Design an exoskeleton's shin beam, as light as is safe; two a year. From the knee axis: u outward, y back, z up, in mm.

- Knee drive: lug 64 wide, face u 19, z −62 to −105; M8 at y ±21, z −70 and −96; 6 mm dowels at y ±21, z −83.
- Ankle, z −410: bushes 28 mm (flange at u −12) and 18 mm (flange at u 15), both 7 long; between them a 12 mm lever centred on u 1.5, which sweeps up to z −374; its 18 mm boss, u 7.5 to 22 and 30 mm from the axis, swings up behind the outer cheek to y 23.6, z −391.5; 8 mm stop pin at z −385.
- Strut: bush 18 × 16, flange at u 15, z −271, its pivot held from the inner side by an M6 screw on a 22 mm washer; its 32 mm spring sweeps u 29, z −169 to −255.
- Shin clamp: M6 at y ±14, sliding z −120 to −147.
- Inner face: M6 at y ±20, z −77.
- Outer face: M4 at y ±20.5, z −271.

Load: 1,250 N upward at u −77, plus 137 N m at the ankle.

The foot's load stands 77 mm inward, so the beam is bent sideways as well as fore and aft. I mill it from 7075 flat bar, 27 mm thick between the ankle's flange faces and 31 at the knee seat. It is 64 mm wide at the top and tapers to a 28 mm neck above the ankle.

Pockets from outside leave 4 mm side rails and a 2.5 mm floor, 3 mm at the shin clamp. The spring would touch the outer face, so a shallow pocket takes that down to u 12, 1 mm clear, and thins the rails above u 12 to 3 mm. There, 1,250 N × 74 mm × 18 mm / 22,700 mm⁴ gives 73 MPa, and the ankle's 137 N m adds about 25.

The lower end is a fork with a 13 mm gap for the lever and two 7 mm cheeks, which match the bushes. The stop pin crosses both cheeks, so it is in double shear. Two 7 mm slots give the shin clamp its 27 mm of travel.

The model, in build123d:

```python
"""Shank beam. From the knee's lug to the ankle's fork."""

from build123d import *

SHANK = 410
LEAD_IN = 0.5
PITCH = {3: 0.5, 4: 0.7, 5: 0.8, 6: 1, 8: 1.25, 12: 1.75}
DOWEL_L = 16
DOWEL_TIGHT = 5.98
HOUSING_U = 19
LUG_W = 64
LUG_SCREWS = [(x, y) for x in (70, 96) for y in (-21, 21)]
LUG_DOWELS = [(83, -21), (83, 21)]
HEAD_POCKET_W = 26  # between the screws, in the head of a beam
STRUT_OFF = 14
DIE_OD = 32
TRUNNION_RECESS = 24
BUSH_FLANGE = 1
WIDE_BUSH = (16, 18, 24, 7, BUSH_FLANGE)
LONG_BUSH = (16, 18, 24, 16, BUSH_FLANGE)
ANKLE_BUSH = (25, 28, 35, 7, 1.5)
TRUNNION_WALL = {"swing": WIDE_BUSH[3], "ankle": LONG_BUSH[3]}
BEAM_TOP, BEAM_HEAD_END = -62, -106
SHANK_IN, SHANK_OUT, CHEEK_T, CHEEK_R, CHEEK_HALF, FORK_DEEP = -12, 15, 7, 19, 14, 41
SHANK_EDGE = [(LUG_W / 2, BEAM_TOP), (LUG_W / 2, -175), (21, -345), (CHEEK_HALF, -378), (CHEEK_HALF, -SHANK)]
SHANK_RAIL, SHANK_FLOOR, SHANK_POCKETS, SHANK_TAB_Y = 4, 2.5, [(-168, -210), (-213, -257), (-285, -344)], 20.5
DIE_ROOM, DIE_ROOM_RAIL, DIE_ROOM_U = (-167, -258), 3, SHANK_OUT + STRUT_OFF - DIE_OD / 2 - 1  # a shallow pocket under the die spring
ANKLE_TRUNNION = 139
ANKLE_PIN_HOLE = 7.97
ANKLE_PIN_R = 25
SHIN_Z = -140
SHIN_SCREW_Y = 14
SHIN_SLOT = (-120, -147)
SHIN_POCKET_W, SHIN_POCKET, SHIN_FLOOR, SHANK_HEAD_POCKET = 15, (-110, -163), 3, -67
SHIN_SIDE_POCKET_Y, SHIN_SIDE_POCKET_W, FORK_POCKET = 24.5, 7, (22, -347, -365)
CLEAT_Z = -77
CLEAT_SCREW_Y = 20
HANG = (Align.CENTER, Align.CENTER, Align.MAX)
X, Y, Z = Vector(1, 0, 0), Vector(0, 1, 0), Vector(0, 0, 1)


def at(point, z=Z, x=None):
    """A place whose z points the given way."""
    return Plane(point, x_dir=x, z_dir=z).location


def on_x(points, x, way=1):
    return [at((x, y, z), X * way, Y) for y, z in points]


def down_link(points, top=0):
    """The knee drive's holes, given as (distance below the knee axis, y), as (y, z) of the beam."""
    return [(y, top - x) for x, y in points]


def drill(places, d, depth):
    with Locations(*places):
        Cylinder(d / 2, depth, align=HANG, mode=Mode.SUBTRACT)


def tap(places, d, depth):
    """A blind thread, with three pitches of core hole under it."""
    drill(places, d, depth)
    drill(places, round(d - PITCH[d] + 0.01, 1), depth + 3 * PITCH[d])


def ream(places, d, depth, blind=False, mouth=LEAD_IN):
    """A close hole with its lead-in; a blind one has the drilled hole under it."""
    drill(places, d, depth)
    with Locations(*places):
        Cone(d / 2, d / 2 + mouth, mouth, align=HANG, mode=Mode.SUBTRACT)
    if blind:
        drill(places, round(d - 0.2, 1), depth + 1.5)


def outline(plane, points, radii=None):
    """A polygon on a plane; radii rounds the corners with those numbers."""
    with BuildSketch(plane) as face:
        with BuildLine():
            Polyline(*points, close=True)
        make_face()
        for k, radius in (radii or {}).items():
            fillet(face.vertices().sort_by_distance((*points[k], 0))[0], radius)
    return face.sketch


def pocket(width, top, bottom, floor, radius=8.5, y=0):
    """A pocket in a beam, from its outer side down to the u of its floor."""
    with BuildSketch(Plane.YZ.offset(floor)) as plan:
        with Locations((y, (top + bottom) / 2)):
            RectangleRounded(width, top - bottom, radius)
    extrude(plan.sketch, HOUSING_U - floor, X, mode=Mode.SUBTRACT)


def seat_lug(floor, top=BEAM_TOP - 9):
    """The head by which a beam hangs on a joint's lug: threads, dowel holes and a pocket between them."""
    pocket(HEAD_POCKET_W, top, BEAM_HEAD_END + 3, floor)
    tap(on_x(down_link(LUG_SCREWS), HOUSING_U), 8, 17)
    ream(on_x(down_link(LUG_DOWELS), HOUSING_U), DOWEL_TIGHT, DOWEL_L / 2 + 0.5, blind=True)


SHANK_TRUNNION = (0, ANKLE_TRUNNION - SHANK)
SHANK_TAB_SCREWS = [(y, SHANK_TRUNNION[1]) for y in (-SHANK_TAB_Y, SHANK_TAB_Y)]
SHIN_SCREWS = [(y, SHIN_Z) for y in (-SHIN_SCREW_Y, SHIN_SCREW_Y)]
CLEAT_SCREWS = [(y, CLEAT_Z) for y in (-CLEAT_SCREW_Y, CLEAT_SCREW_Y)]
FORK_IN, FORK_OUT = SHANK_IN + CHEEK_T, SHANK_OUT - CHEEK_T
FORK_U = (FORK_IN + FORK_OUT) / 2


def shank_side(plane, grow=0):
    with BuildSketch(plane) as side:
        half = [(y + grow, z) for y, z in SHANK_EDGE]
        add(outline(Plane.XY, half + [(-y, z) for y, z in half[::-1]], dict.fromkeys((1, 2, 3, 6, 7, 8), 30)))
        with Locations((0, -SHANK)):
            Circle(CHEEK_R + grow)
        fillet(side.vertices().filter_by(lambda v: 1 < v.Y + SHANK < CHEEK_R), 8.5)
    return side.sketch


with BuildPart() as beam:
    extrude(shank_side(Plane.YZ.offset(SHANK_IN)), SHANK_OUT - SHANK_IN, X)
    with Locations((SHANK_OUT, 0, BEAM_TOP)):
        Box(HOUSING_U - SHANK_OUT, LUG_W, BEAM_TOP - BEAM_HEAD_END, align=(Align.MIN, Align.CENTER, Align.MAX))
    (wide, high), (narrow, low) = SHANK_EDGE[1:3]
    for ends, rail, floor in [(ends, SHANK_RAIL, SHANK_IN + SHANK_FLOOR) for ends in SHANK_POCKETS] + [(DIE_ROOM, DIE_ROOM_RAIL, DIE_ROOM_U)]:
        half = [(min(wide, wide + (narrow - wide) * (z - high) / (low - high)) - rail, z) for z in ends]
        plan = outline(Plane.YZ.offset(floor), half + [(-y, z) for y, z in half[::-1]], dict.fromkeys(range(4), 8.5))
        extrude(plan, HOUSING_U - SHANK_IN, X, mode=Mode.SUBTRACT)
    with BuildSketch(Plane.YZ.offset(SHANK_IN)):
        with Locations(*[(y, sum(SHIN_SLOT) / 2) for y, _ in SHIN_SCREWS]):
            SlotCenterToCenter(SHIN_SLOT[0] - SHIN_SLOT[1], 7, rotation=90)
    extrude(amount=SHANK_OUT - SHANK_IN, mode=Mode.SUBTRACT)
    with BuildSketch(Plane.XZ):
        with Locations((FORK_U, FORK_DEEP - SHANK)):
            RectangleRounded(FORK_OUT - FORK_IN, 2 * FORK_DEEP, 5.5, align=(Align.CENTER, Align.MAX))
    extrude(amount=LUG_W, both=True, mode=Mode.SUBTRACT)
    pocket(SHIN_POCKET_W, *SHIN_POCKET, SHANK_IN + SHIN_FLOOR, 5.5)
    seat_lug(SHANK_IN + SHANK_FLOOR, SHANK_HEAD_POCKET)
    for y in (-SHIN_SIDE_POCKET_Y, SHIN_SIDE_POCKET_Y):
        pocket(SHIN_SIDE_POCKET_W, *SHIN_POCKET, SHANK_IN + SHIN_FLOOR, 3.4, y)
    pocket(*FORK_POCKET, SHANK_IN + SHANK_FLOOR)
    tap(on_x(CLEAT_SCREWS, SHANK_IN, -1), 6, 11.5)
    ream(on_x([SHANK_TRUNNION], SHANK_OUT), LONG_BUSH[1], TRUNNION_WALL["ankle"])
    drill(on_x([SHANK_TRUNNION], SHANK_IN, -1), TRUNNION_RECESS, SHANK_OUT - SHANK_IN - TRUNNION_WALL["ankle"])
    ream(on_x([(0, -SHANK)], SHANK_IN, -1), ANKLE_BUSH[1], CHEEK_T)
    ream(on_x([(0, -SHANK)], SHANK_OUT), WIDE_BUSH[1], CHEEK_T)
    ream(on_x([(0, ANKLE_PIN_R - SHANK)], SHANK_OUT), ANKLE_PIN_HOLE, SHANK_OUT - SHANK_IN)
    tap(on_x(SHANK_TAB_SCREWS, SHANK_OUT), 4, 8.5)

result = beam.part
```
